- Upper shell of a quadcopter's body; keeps rain off electronics and battery at 15 m/s. 200 a year.
- Datum: body centre at arm height, y aft, z up.
- Hull below: a flange 298 mm wide, y -250 to 258, top at z -36.4. M3 screws come up at (±144, ±58), (±35, -245), (±35, 253).
- Four level 30 mm arm tubes pass out at (±118, ±166), 36 degrees from the cross axis, in 42 mm grommets. Hull upstands close their openings from below.
- Battery: 94 mm wide (102 at its lowest 4 mm), z 27.5 to 97.5, from y -154, slides out at the tail. Its door seals on the tail face.
- A sensor 52 mm wide, z 21 to 70, looks out at the nose. A nose panel with a dark acrylic window, z 30 to 88, is glued on over its opening and keeps the rain out.
- A cover panel, 84 x 407 mm, lies on the roof; screws from inside at x ±23.4, y -165, 15 and 190.
- Warm electronics need a vent.

A shell with arches, screw bosses and a sealed tail face suits injection moulding. A thermoformed one would need its bosses bonded on and its openings trimmed. The mould is dear for 200 a year, and I accept that. Self-coloured ASA stands sun and rain without paint.

The wall is 2 mm with 1 degree of draft. Arm mouths are open downward and come free with the core; only the nose and tail openings need slides.

The rim is 304 x 514 mm. It reaches round the hull's flange and down to z -41, so water drips off outside. Eight bosses take heat-set M3 inserts.

The deck's underside is at z 106, 8.5 mm above the battery. The tail opening is 107 mm wide at its foot and 97 mm above, keyed to the battery's shape. Two deck vents, 3 x 46 mm, have kerbs 7.5 mm high and 1.5 mm thick. Water can stand about 3 mm deep on the level deck, and would flood a kerb 1.5 mm high.

No kerb stops falling rain: about 270 mm² of slot lies open to the sky, right above the edge of the battery's wide foot. So each vent needs a cap, a piece of its own, which I ask of the cover panel's designer. It is of ASA, 13 x 56 mm outside, with walls 1.5 mm thick, and is glued to the deck on four feet, 4 mm high and 6 mm long. Centred on x ±51, y 204, it clears the cover panel by 2.5 mm. Its roof lies 3 mm above the kerb. Its skirt ends 4 mm above the deck, clear of standing water, and 3.5 mm below the kerb's top. Between kerb and skirt the air has about 230 mm² at each vent, against the slot's 135, so the cap doesn't choke it. Without its caps the shell must not fly in rain.

The sprue sits in the middle of the deck. It is drilled out to 12 mm, and the hole is plugged under the cover panel.

CAD program (CadQuery, mm):

```python
"""Canopy."""

import math
import cadquery as cq

ROTOR_X, ROTOR_Y, ARM_ANGLE = 419, 384, 36
CORNERS = [(1, -1), (-1, -1), (-1, 1), (1, 1)]  # front left, front right, rear right, rear left
M3_CLEAR = 3.4
NOSE, TAIL, SIDE, CORNER, PLAN_R, FLANK_R = 238, 246, 137, 193, 8, 22
WALL, DRAFT = 2, 1
RIM, RIM_BOTTOM, RIM_TOP, LEDGE = 15, -41, -22, -16
LEDGE_DROP = 0.7  # how far the ledge's inner corners lie below its outer ones, in walls
TOP, BEVEL, DECK, DECK_START, DECK_RAMP = 124, 4, 108, 148, 10
BROW_START, BROW_SLOPE = -140, 4.5
SHOULDER_X, SHOULDER_Z = 99, 76
TROUGH_X, TROUGH_FRONT, TROUGH_CORNER, TROUGH_BEVEL = 63, -207, 22, 6
GROOVES, GROOVE_FIRST, GROOVE_TOP_PITCH, GROOVE_SIDE_PITCH, GROOVE_DEPTH = 6, 48, 16, 11, 1.1
NOTCH_TOP, NOTCH_SIDE, NOTCH_DEPTH = 29, 11, 4
ARCH_FOOT, ARCH_CROWN, ARCH_TOP = 44, 19, 30
MOUTH_FOOT, MOUTH_KNEE, MOUTH_CROWN, MOUTH_TOP = 31, -4, 17, 21
DECK_VENT = (51, 204, 3, 46)  # x, y, width, length
KERB = (1.5, 7.5)  # thickness and height; it stands clear of the water on the deck, and a glued-on cap keeps falling rain out
BAY_HALF, BAY_BOTTOM, BAY_TOP, BAY_KEY = 48.5, 26.5, 100, (53.5, 35.5)  # battery opening in the tail, wide enough for the pack's ribs only at its foot
SENSOR_WINDOW = (40, 40, 74)  # half width, bottom, top; behind the nose window
SHELL_SCREWS = [(i * x, y) for x, y in ((SIDE + 7, -58), (SIDE + 7, 58), (35, -NOSE - 7), (35, TAIL + 7)) for i in (1, -1)]
PANEL_SCREWS = [(x, y) for x in (-23.4, 23.4) for y in (-165, 15, 190)]
HULL_WALL = 1.6
HULL_FLANGE = -38
GROMMET_SEAT = 36


def tan(degrees):
    return math.tan(math.radians(degrees))


COS, SIN = math.cos(math.radians(ARM_ANGLE)), math.sin(math.radians(ARM_ANGLE))
WALL_AT = CORNER - ROTOR_X * COS - ROTOR_Y * SIN  # where an arm passes the canopy's wall
ARMS = [cq.Location((i * ROTOR_X, j * ROTOR_Y, 0), (0, 0, 1), math.degrees(math.atan2(j * SIN, i * COS))) for i, j in CORNERS]
ALONG_X, ALONG_Y = "YZ", "ZX"  # sketches in (y, z) and in (z, x)


def outline(points, offset=0, plane="XY"):
    """A polygon; a third number rounds that corner."""
    corners = []
    for before, p, after in zip([points[-1], *points[:-1]], points, [*points[1:], points[0]]):
        corner = cq.Vector(*p[:2])
        if len(p) > 2 and p[2]:
            back = (cq.Vector(*before[:2]) - corner).normalized()
            ahead = (cq.Vector(*after[:2]) - corner).normalized()
            half = back.getAngle(ahead) / 2
            reach = p[2] / math.tan(half)
            middle = corner + (back + ahead).normalized() * (p[2] / math.sin(half) - p[2])
            corners.append([corner + back * reach, middle, corner + ahead * reach])
        else:
            corners.append([corner])
    start = corners[0][-1]
    sketch = cq.Workplane(plane).workplane(offset=offset).moveTo(start.x, start.y)
    for first, *arc in [*corners[1:], corners[0]]:
        sketch = sketch.lineTo(first.x, first.y)
        if arc:
            sketch = sketch.threePointArc(*arc)
    return sketch.close()


def mirrored(half):
    """The points of a half outline, followed by their mirror images across its first coordinate's zero."""
    return [*half, *[(-p[0], *p[1:]) for p in half[::-1]]]


def box(u0, u1, v0, v1, r=0):
    return [(u0, v0, r), (u1, v0, r), (u1, v1, r), (u0, v1, r)]


def prism(points, start, end, plane="XY"):
    return outline(points, start, plane).extrude(end - start)


def rounds(centres, d, start, end, plane="XY"):
    return cq.Workplane(plane).workplane(offset=start).pushPoints(centres).circle(d / 2).extrude(end - start)


def cones(centres, d, start, end, taper):
    """Upright bosses or holes; taper narrows them toward the end."""
    height = abs(end - start)
    cone = cq.Solid.makeCone(d / 2, d / 2 - height * tan(taper), height, cq.Vector(0, 0, start), cq.Vector(0, 0, end - start))
    return cq.Workplane("XY").pushPoints(centres).eachpoint(lambda spot: cone.moved(spot))


def stack(sections):
    return cq.Workplane(obj=cq.Solid.makeLoft([s.val() for s in sections], True))


def at_arms(part):
    """A part drawn in an arm's frame, repeated at all four arms."""
    return cq.Workplane("XY").newObject([part.val().moved(arm) for arm in ARMS])


def cut_above(body, point, normal):
    """Takes off all that lies beyond a plane."""
    plane = cq.Plane(point, normal.cross(cq.Vector(1, 0, 0)), normal)
    return body.cut(cq.Workplane(plane).rect(2000, 2000).extrude(500))


def plan(out, radius=PLAN_R, flank=FLANK_R):
    """The body's eight-sided plan, grown by out."""
    corner, side = CORNER + out, SIDE + out
    y = (corner - side * COS) / SIN
    return mirrored([((corner - (NOSE + out) * SIN) / COS, -NOSE - out, radius), (side, -y, flank), (side, y, flank), ((corner - (TAIL + out) * SIN) / COS, TAIL + out, radius)])


def wall_out(z):
    return (LEDGE - z) * tan(DRAFT)


def rim_out(z):
    return RIM + (RIM_BOTTOM - z) * tan(DRAFT)


def rim_ring(z, inset):
    return outline(plan(rim_out(z) - inset, PLAN_R + RIM / 2 - inset, PLAN_R - inset), z)


def flute(side, centres, halves, floors, depth, inset=0):
    """A groove over shoulder, chamfer and flank, given at their four edges. Inside it runs on below the ledge, so that its foot has a floor."""
    slope = math.atan2(TOP - SHOULDER_Z, SIDE + wall_out(SHOULDER_Z) - SHOULDER_X)
    rest, foot = math.radians(90 - DRAFT) - slope, LEDGE - inset * LEDGE_DROP
    path = [(TROUGH_X - 12, TOP, 0, 1), (SHOULDER_X, TOP, slope / 2, math.cos(slope / 2)),
            (SIDE + wall_out(SHOULDER_Z), SHOULDER_Z, slope + rest / 2, math.cos(rest / 2)), (SIDE + wall_out(foot), foot, slope + rest, 1)]
    sections = []
    for (x, z, lean, mitre), y, half, floor in zip(path, centres, halves, floors):
        spot = lambda dy, deep: cq.Vector(side * (x - (deep + inset) / mitre * math.sin(lean)), y + dy, z - (deep + inset) / mitre * math.cos(lean))
        mouth = half + (half - floor) * 0.5 / depth
        sections.append(cq.Wire.makePolygon([spot(-mouth, -0.5), spot(-floor, depth), spot(floor, depth), spot(mouth, -0.5)], close=True))
    return cq.Solid.makeLoft(sections, True)


def canopy_form(inset):
    """The canopy's outer body, or with the wall as inset the room in it."""
    low = RIM_BOTTOM - (1 if inset else 0)
    walls = [outline(plan(wall_out(z) - inset, PLAN_R - inset, FLANK_R - inset), z) for z in (LEDGE - inset * LEDGE_DROP, TOP - inset)]
    form = stack([rim_ring(low, inset), rim_ring(RIM_TOP - inset * LEDGE_DROP, inset), *walls])

    up = cq.Vector(0, -tan(BROW_SLOPE), 1).normalized()
    form = cut_above(form, cq.Vector(0, BROW_START, TOP) - up * inset, up)
    tip, nose = plan(wall_out(TOP - 8))[0][:2]
    for x, way in ((tip, (0, -1)), (tip, (COS, -SIN)), (-tip, (-COS, -SIN))):  # the bevel round the brow
        edge = cq.Vector(x, nose, TOP + (nose - BROW_START) * tan(BROW_SLOPE))
        normal = (up + cq.Vector(*way)).normalized()
        form = cut_above(form, edge - normal * (BEVEL * 0.7 + inset), normal)

    run, drop = SIDE + wall_out(SHOULDER_Z) - SHOULDER_X, TOP - SHOULDER_Z
    shift = inset * math.hypot(run, drop) / drop
    for side in (1, -1):
        form = form.cut(prism([(TOP + drop / 4, side * (SHOULDER_X - run / 4 - shift)), (SHOULDER_Z - drop / 4, side * (SHOULDER_X + 1.25 * run - shift)), (TOP + drop / 4, side * (SIDE + 20))], -300, 300, ALONG_Y))
    form = form.cut(prism([(DECK_START - inset * 0.6, TOP + 0.01 - inset), (DECK_START + DECK_RAMP - inset * 0.6, DECK - inset), (300, DECK - inset), (300, TOP + 0.01 - inset)], -200, 200, ALONG_X))

    trough = lambda z, less: outline(mirrored([(TROUGH_X - TROUGH_CORNER - less * 0.4, TROUGH_FRONT + less), (TROUGH_X - less, TROUGH_FRONT + TROUGH_CORNER + less * 0.4), (TROUGH_X - less, DECK_START + 30)]), z)
    form = form.cut(stack([trough(DECK - inset, TROUGH_BEVEL + 1 - inset), trough(TOP - 8 - inset * 0.3, TROUGH_BEVEL - inset), trough(TOP + 1 - inset * 0.5, -0.75 - inset)]))

    more = inset * 0.4
    notch = [h + more for h in (NOTCH_TOP, NOTCH_TOP, NOTCH_SIDE, NOTCH_SIDE)]
    for side in (1, -1):
        form = form.cut(flute(side, [0] * 4, notch, [h - 6 for h in notch], NOTCH_DEPTH, inset))
    grooves = [flute(i, [j * (GROOVE_FIRST + k * p) for p in (GROOVE_TOP_PITCH, GROOVE_TOP_PITCH, GROOVE_SIDE_PITCH, GROOVE_SIDE_PITCH)], [h + more for h in (1.6, 1.6, 2.8, 2.8)],
                     [h + more for h in (0.5, 0.5, 1, 1)], GROOVE_DEPTH, inset) for i, j in CORNERS for k in range(GROOVES)]
    return form.cut(cq.Workplane("XY").newObject(grooves))


def deck_vent(side, z, more=0):
    """A vent's slot at a height, or with more its kerb; the draft widens both downward."""
    x, y, wide, long = DECK_VENT
    more += (DECK + KERB[1] - z) * tan(DRAFT)
    return outline(box(side * x - wide / 2 - more, side * x + wide / 2 + more, y - long / 2 - more, y + long / 2 + more, 1.4 + more), z)


def arm_box(z, half, front):
    """A rectangle at a height in an arm's frame, reaching from inside the wall to front."""
    return outline(box(WALL_AT - 12, WALL_AT + front, -half, half), z)


def canopy_skin():
    # the arches over the arms
    hood = stack([arm_box(RIM_TOP, ARCH_FOOT, rim_out(RIM_TOP) + 1), arm_box(ARCH_TOP, ARCH_CROWN, rim_out(ARCH_TOP) + 1), arm_box(ARCH_TOP + 5, ARCH_CROWN - 1.5, -1.2)])
    arches = stack([rim_ring(z, 0) for z in (RIM_TOP, ARCH_TOP + 6)]).intersect(at_arms(hood))
    skin = canopy_form(0).union(arches)
    for side in (1, -1):
        skin = skin.union(stack([deck_vent(side, z, KERB[0]) for z in (DECK - 1, DECK + KERB[1])]))
    return skin


def canopy_room():
    """All that the mould's core forms."""
    # the hollows of the arches
    pocket = stack([arm_box(RIM_TOP - 4, ARCH_FOOT - 2, RIM), arm_box(ARCH_TOP - WALL + 0.5, ARCH_CROWN - 1.5, RIM - 1), arm_box(ARCH_TOP + 1.6, ARCH_CROWN - 3, 2.5)])
    hollows = (
        stack([rim_ring(z, WALL + 0.2) for z in (RIM_TOP - 5, ARCH_TOP + 3)])
        .intersect(at_arms(pocket))
        .cut(stack([outline(plan(0.3 + (z - RIM_BOTTOM) * tan(0.6)), z) for z in (RIM_TOP - 5, ARCH_TOP + 3)]))
    )

    mouth = prism(mirrored([(MOUTH_FOOT + 2.2, RIM_BOTTOM - 1), (MOUTH_FOOT, MOUTH_KNEE), (MOUTH_CROWN, MOUTH_TOP)]), WALL_AT + 6, WALL_AT + RIM + 6, ALONG_X)
    shut_off = prism([(RIM_BOTTOM - 1, WALL_AT + RIM + 5), (MOUTH_TOP, WALL_AT + RIM), (MOUTH_TOP, WALL_AT + RIM + 7), (RIM_BOTTOM - 1, WALL_AT + RIM + 7)], -ARCH_FOOT, ARCH_FOOT, ALONG_Y)
    passage = prism(mirrored([(MOUTH_FOOT - 1, RIM_BOTTOM - 1), (MOUTH_FOOT - 2, 0)]), WALL_AT - 6, WALL_AT + 5, ALONG_X)
    grommet = rounds([(0, -0.5)], GROMMET_SEAT + 1, WALL_AT - 6, WALL_AT + 3, ALONG_X)
    room = (
        canopy_form(WALL)
        .union(hollows)
        .union(at_arms(mouth))
        .cut(at_arms(shut_off))
        .union(at_arms(passage))
        .union(at_arms(grommet))
    )

    seat = HULL_FLANGE + HULL_WALL
    room = room.cut(cones(SHELL_SCREWS, 8.6, RIM_TOP + 3, seat, 1))
    for x, y in SHELL_SCREWS:
        u, v = (math.copysign(4.5, x), 0) if abs(x) > SIDE else (0, math.copysign(4.5, y))
        room = room.cut(stack([outline(box(x + u - a, x + u + a, y + v - b, y + v + b), z) for z, t in ((seat, 0.7), (RIM_TOP + 1, 0.9)) for a, b in [(2.5, t) if u else (t, 2.5)]]))
    room = room.union(cones(SHELL_SCREWS, 4.04, seat - 1, RIM_TOP + 0.4, 0.6))  # for heat-set inserts M3
    room = room.union(rounds(PANEL_SCREWS, M3_CLEAR, DECK - 4, DECK + 1))
    for side in (1, -1):
        room = room.union(stack([deck_vent(side, z) for z in (DECK - 4, DECK + KERB[1] + 1)]))
    return room


def tail_opening(start, end):
    half = [(BAY_KEY[0], BAY_BOTTOM, 1), (BAY_KEY[0], BAY_KEY[1], 1), (BAY_HALF, BAY_KEY[1], 1), (BAY_HALF, BAY_TOP, 4)]
    return prism([(z, x, r) for x, z, r in mirrored(half)], start, end, ALONG_Y)


def nose_opening(start, end):
    return prism(box(SENSOR_WINDOW[1], SENSOR_WINDOW[2], -SENSOR_WINDOW[0], SENSOR_WINDOW[0], 4), start, end, ALONG_Y)


SPRUE_HOLE = 12  # the sprue is drilled out under the top panel, and its hole plugged

canopy = (
    canopy_skin()
    .cut(canopy_room())
    .cut(tail_opening(TAIL - 8, TAIL + 1))
    .cut(nose_opening(-NOSE - 1, -NOSE + 8))
    .cut(rounds([(0, 0)], SPRUE_HOLE, DECK - 4, DECK + 1))
)

result = canopy
```
